The upper arm of a small robot holds the drive that raises it sideways, and carries the forearm. Its datum is that drive's fore-and-aft axis. The drive's case is 23 x 11.5 mm and reaches 14.5 mm below its ears. The ears are 32 mm long with screws 27.8 mm apart, and seat 8.5 mm behind the arm's middle. The output is 6 mm from the upper end, where a lead with a 7.8 x 2.5 mm plug leaves. The shoulder's fork has its front cheek 9 mm ahead of the middle, with a 3.92 mm journal that enters 2.3 mm. The elbow axis is parallel, 38 mm lower. There the forearm's housing turns, its front face 8.5 mm ahead and its 1.5 mm thick horn from 19.2 mm behind, on a 5 mm pin pressed in at the front. Its corners sweep 11.4 mm. Drives run warm and stall at 0.18 N m. 200 a year are wanted.

Two jobs sit in line here: a sleeve round the drive and a fork for the elbow. I make them as one ABS print, since the drive is warm and 200 a year do not repay a mould. It lies on its inner side, so that the layers run round the fork.

The sleeve is 14.5 mm wide and 17 mm deep, with 1.35 mm side walls. Its 2.2 mm floor has a reamed 4 mm hole for the journal. A 4.4 mm high window at the floor passes the plug.

The sleeve ends 21.5 mm below the axis, which leaves 16.5 mm to the elbow. A 3.2 mm bridge puts the fork's inside at 13.3 mm, 1.9 mm clear of the forearm's corners. Behind the sleeve the way in for the drive's ears takes 0.65 mm off the bridge's top, which leaves 2.55 mm there.

The elbow's horn pocket is open at the cheek's tip, so the forearm slides in and the pin follows. A small web fills the groove between sleeve and fork, where the rounded edges meet.

The part in FreeCAD (millimetres):

```python
"""Upper arm left."""

import FreeCAD as App
import Part
from FreeCAD import Vector
import math

SERVO_L, SERVO_W = 23, 11.5
SERVO_AXIS = 6  # output from the lead's end of the case
SERVO_DOWN = 14.5
EARS_L = 32
EAR_PITCH = 27.8
CORE_D = 1.1
SERVO_MID = SERVO_AXIS - SERVO_L / 2
EAR_HOLES = [(SERVO_MID + s * EAR_PITCH / 2, 0) for s in (1, -1)]
HORN_HUB, HORN_ROOT, HORN_TIP, HORN_REACH, HORN_T = 7, 5.6, 3.8, 13, 1.5
HORN_TOP = 12.2
FIT = 0.15  # a side, where a part is pushed into a print
FLOOR_PLAY = 0.3  # under a servo, so that its ears seat first
LEAD_IN = 0.4
SCREW_PILOT = 1.6
EAR_PILOT_DEPTH = 4.8
SLEEVE_T, SLEEVE_DEPTH = 14.5, 17
SLEEVE_LONG = EARS_L / 2 - SERVO_MID  # from the axis to the far end
EARS_AT = SLEEVE_DEPTH / 2
PLUG_WAY_W = 4.4  # window that a servo's plug is threaded through
GROOVE_W, GROOVE_DEPTH, BOSS_DEPTH = 3 * CORE_D + 0.6, CORE_D + 0.3, 5.3
JOG = 0.5
JOG_DEPTH = 10
PRY_W, PRY_DEPTH, PRY_SLOT = 2, 1.2, 5.5
CHEEK = 4
IDLER_CHEEK = 3.2
CHEEK_EDGE = 1
FORK_PLAY = 0.5
IDLER_FACE = -EARS_AT - FORK_PLAY
HORN_FACE = HORN_TOP - HORN_T  # from the ears to the face that the horn is let into
DRIVE_FACE = EARS_AT + HORN_FACE
FORK_FROM, FORK_TO = IDLER_FACE - IDLER_CHEEK, DRIVE_FACE + CHEEK
HORN_WEB, HORN_CLEAR, HORN_SINK = 1, 2.8, 5.6
HORN_FIT, HORN_END_PLAY = 0.1, 0.15
PIN_BORE = 5
PIN_SINK = 0.5
PIN_HOLE = 4
PIN_CHAMFER = 0.3
WEB = 2.4
UPPER_ARM_L, ELBOW_R, ELBOW_BRIDGE, ELBOW_CORNER, ARM_CORNER, ARM_EDGE, ARM_WEB_W = 38, 6.8, 3.2, 5, 3.5, 2, 12

X = Vector(1, 0, 0)
Y = Vector(0, 1, 0)
Z = Vector(0, 0, 1)


def box(length, width, height, x=0, y=0, z=0):
    """A box centred on x and y that stands on z."""
    return Part.makeBox(length, width, height, Vector(x - length / 2, y - width / 2, z))


def prism(points, along):
    return Part.Face(Part.makePolygon(points + points[:1])).extrude(along)


def rectangle(length, width, x, z):
    """A rectangular wire centred on x, at height z."""
    a, b = length / 2, width / 2
    points = [Vector(x - a, -b, z), Vector(x + a, -b, z), Vector(x + a, b, z), Vector(x - a, b, z)]
    return Part.makePolygon(points + points[:1])


def sleeve(corner, edge):
    """The outside of a servo's sleeve, rounded at its corners and round its closed face."""
    body = box(EARS_L, SLEEVE_T, SLEEVE_DEPTH, SERVO_MID, 0, -SLEEVE_DEPTH)
    body = body.makeFillet(corner, [e for e in body.Edges if abs(e.CenterOfMass.z + SLEEVE_DEPTH / 2) < 1e-4])
    return body.makeFillet(edge, [e for e in body.Edges if abs(e.CenterOfMass.z + SLEEVE_DEPTH) < 1e-4])


def servo_pocket():
    """Room for a servo, its ear screws, its lead and the idler pin's journal. The lead leaves by the end."""
    length, width, depth = SERVO_L + 2 * FIT, SERVO_W + 2 * FIT, SERVO_DOWN + FLOOR_PLAY
    room = [box(length, width, depth, SERVO_MID, 0, -depth)]

    flare = 2 * LEAD_IN * math.tan(math.radians(30))
    room.append(Part.makeLoft([
        rectangle(length + JOG, width, SERVO_MID - JOG / 2, -LEAD_IN),
        rectangle(length + JOG + flare, width + flare, SERVO_MID - JOG / 2, 0),
    ], True, True))

    # the far wall stands back, down to its ramp
    far = SERVO_MID - length / 2
    outline = [(0, 0), (far - JOG, 0), (far - JOG, -JOG_DEPTH), (far, -JOG_DEPTH - 2 * JOG), (0, -JOG_DEPTH - 2 * JOG)]
    room.append(prism([Vector(x, -width / 2, z) for x, z in outline], Y * width))

    # groove that the lead slides down, in line with its outlet; it deepens under the boss
    boss, foot = SERVO_AXIS - JOG + CORE_D + 0.1, SERVO_AXIS + GROOVE_DEPTH
    outline = [(0, 0), (0, -depth), (foot, -depth), (foot, boss - foot - BOSS_DEPTH), (boss, -BOSS_DEPTH), (boss, 0)]
    room.append(prism([Vector(x, -GROOVE_W / 2, z) for x, z in outline], Y * GROOVE_W))

    # the ears' way in
    room.append(box(EARS_L + JOG + 2 * FIT, width, HORN_FACE + CHEEK, SERVO_MID - JOG / 2))
    for x, y in EAR_HOLES:
        room.append(Part.makeCylinder(SCREW_PILOT / 2, EAR_PILOT_DEPTH, Vector(x, y, -EAR_PILOT_DEPTH)))
    room.append(box(10, width, PLUG_WAY_W, SERVO_AXIS, 0, -depth))

    floor = Vector(0, 0, -SLEEVE_DEPTH)
    room.append(Part.makeCylinder(PIN_HOLE / 2, SLEEVE_DEPTH - SERVO_DOWN, floor))
    room.append(Part.makeCone(PIN_HOLE / 2 + PIN_CHAMFER, PIN_HOLE / 2, PIN_CHAMFER, floor))
    for reach, deep in ((2 * SERVO_AXIS, PRY_DEPTH), (PRY_SLOT, SLEEVE_DEPTH - depth)):
        room.append(box(reach, PRY_W, deep, reach / 2, 0, -depth - deep))
    return room[0].multiFuse(room[1:]).removeSplitter()


def horn_seat():
    """The horn's pocket and its screw's hole. The pocket is open to the cheek's tip, and the idler's bore is in line."""
    outer = HORN_FACE + CHEEK
    tip = HORN_REACH - HORN_TIP / 2 + HORN_END_PLAY
    root_y, tip_y = HORN_ROOT / 2 + HORN_FIT, HORN_TIP / 2 + HORN_FIT
    mouth = HORN_HUB / 2 + HORN_FIT
    arm = [(0, -root_y), (tip, -tip_y), (tip, tip_y), (0, root_y)]
    # flared way in for the hub
    way_in = [(0, -mouth), (0, mouth), (-HORN_REACH, mouth + 2 * LEAD_IN), (-HORN_REACH, -mouth - 2 * LEAD_IN)]
    idler = FORK_FROM - EARS_AT
    sink = CHEEK - HORN_T - HORN_WEB
    room = [
        Part.makeCylinder(mouth, HORN_T, Vector(0, 0, HORN_FACE)),
        prism([Vector(x, y, HORN_FACE) for x, y in arm], Z * HORN_T),
        Part.makeCylinder(tip_y, HORN_T, Vector(tip, 0, HORN_FACE)),
        prism([Vector(x, y, HORN_FACE) for x, y in way_in], Z * HORN_T),
        Part.makeCylinder(HORN_CLEAR / 2, CHEEK, Vector(0, 0, outer - CHEEK)),
        Part.makeCylinder(HORN_SINK / 2, sink, Vector(0, 0, outer - sink)),
        Part.makeCylinder(PIN_BORE / 2, IDLER_CHEEK, Vector(0, 0, idler)),
        Part.makeCone(PIN_BORE / 2 + PIN_SINK, PIN_BORE / 2, PIN_SINK, Vector(0, 0, idler)),
        # the pin's barb comes out here
        Part.makeCone(PIN_BORE / 2, PIN_BORE / 2 + LEAD_IN, LEAD_IN, Vector(0, 0, idler + IDLER_CHEEK - LEAD_IN)),
    ]
    return room[0].multiFuse(room[1:]).removeSplitter()


def yoke_block(y_from, y_to, bottom, top, corner):
    """A block across the fork, with its two upper edges rounded."""
    block = Part.makeBox(4 * SLEEVE_T, y_to - y_from, top - bottom, Vector(-2 * SLEEVE_T, y_from, bottom))
    upper = [e for e in block.Edges if abs(e.CenterOfMass.x) < 1e-4 and abs(e.CenterOfMass.z - top) < 1e-4]
    # only the edges that run along x
    upper = [e for e in upper if abs(e.Length - 4 * SLEEVE_T) < 1e-4]
    return block.makeFillet(corner, upper)


def fork(top, radius, bridge, corner, edge=CHEEK_EDGE):
    """A fork about the y axis, its bridge above, its horn in the cheek at +y."""
    a, b = Vector(-radius, FORK_TO, 0), Vector(radius, FORK_TO, 0)
    c, d = Vector(radius, FORK_TO, top), Vector(-radius, FORK_TO, top)
    cheek = Part.Wire([
        Part.Arc(a, Vector(0, FORK_TO, -radius), b).toShape(),
        Part.LineSegment(b, c).toShape(),
        Part.LineSegment(c, d).toShape(),
        Part.LineSegment(d, a).toShape(),
    ])
    body = Part.Face(cheek).extrude(Y * (FORK_FROM - FORK_TO))

    under, tip = top - bridge, -2 * radius
    body = body.common(yoke_block(FORK_FROM, FORK_TO, tip, top, corner))
    body = body.cut(yoke_block(IDLER_FACE, DRIVE_FACE, tip, under, 1)).removeSplitter()

    outside = [e for e in body.Edges if min(abs(e.CenterOfMass.y - y) for y in (FORK_FROM, FORK_TO)) < 1e-4]
    body = body.makeFillet(edge, [e for e in outside if abs(e.CenterOfMass.z - (top - corner)) > 1e-4])
    return body.cut(horn_seat().transformed(ARM_SERVO.toMatrix()))


# The plane of the servo's ears: z along the output, x toward the lead or along the horn.
ARM_SERVO = App.Placement(Y * EARS_AT, App.Rotation(Z, X, Y, "ZXY"))


def make_upper_arm_left():
    reach = UPPER_ARM_L - SLEEVE_LONG
    part = sleeve(ARM_CORNER, ARM_EDGE).transformed(ARM_SERVO.toMatrix())
    elbow = fork(reach, ELBOW_R, ELBOW_BRIDGE, ELBOW_CORNER).translated(Vector(0, 0, -UPPER_ARM_L))
    # web that blunts the groove between sleeve and fork
    web = box(ARM_WEB_W, SLEEVE_DEPTH - ARM_EDGE - 0.4, WEB, 0, ARM_EDGE / 2, -SLEEVE_LONG - WEB / 2)
    part = part.fuse(elbow).removeSplitter().fuse(web).removeSplitter()
    return part.cut(servo_pocket().transformed(ARM_SERVO.toMatrix())).removeSplitter()


result = make_upper_arm_left()
Part.show(result)
```
